The tail servo of our aircraft is held by two M2 x 8 screws, through its ears and a 3 mm plywood keel. Plywood holds no M2 thread, so each screw needs an anchor on the far side.

Take the screw's axis, where it leaves the keel, as datum. The hole in the plywood is 2.2 mm. The screw comes 3 mm out of it. The servo's case stands through a slot in the keel; its flank is 3.0 mm from the axis and reaches 16 mm past the keel. The other three sides are free.

The servo gives 0.5 N m at a 9 mm arm, so the pushrod pulls with 56 N. For each screw this makes 31 N across (28 N from the pull and, square to it, 14 N from the torque over the 35 mm between the screws) and up to 24 N along. Once the fuselage is closed nobody can hold a nut there, yet the servo must still come out. 400 a year.

A loose nut can't be held in a closed fuselage, so the thread has to stay on the keel. The anchor is a small block glued to the plywood, with a heat-set M2 insert. Sintered PA12 takes such inserts well, and many blocks fit in one build.

The block is 10 mm wide, 7.7 mm long and 4.5 mm thick. Its edge toward the servo lies 2.7 mm from the axis, which leaves 0.3 mm beside the case.

The 3 mm insert sits flush with the glued face. A pull on the screw therefore draws it against the plywood, whose 2.2 mm hole is smaller than the insert, instead of out of the nylon. The 31 N across the screw goes into the plywood directly. The glue mainly holds the block while the screw is out. The 3 mm hole runs right through, so the screw can't bottom.

CAD program (CadQuery, mm):

```python
"""Servo block. Bonded to the keel, with the thread for one of the tail servo's bolts at its origin."""

import cadquery as cq

INSERTS = {2: (3, 3), 3: (4, 4), 4: (5, 6)}  # heat-set inserts by thread: hole, length
SERVO_L = 29
SERVO_HOLES = 35

hole, length = INSERTS[2]
u0, u1 = SERVO_L / 2 - SERVO_HOLES / 2 + 0.3, 5

anchor = (
    cq.Workplane("XY", origin=(u0, 0, -4.5))
    .box(u1 - u0, 10, 4.5, centered=(False, True, False))
    .edges("|Z")
    .fillet(1)
    .faces(">Z")
    .workplane(origin=(0, 0, 0))
    .hole(hole)
)

result = anchor
```
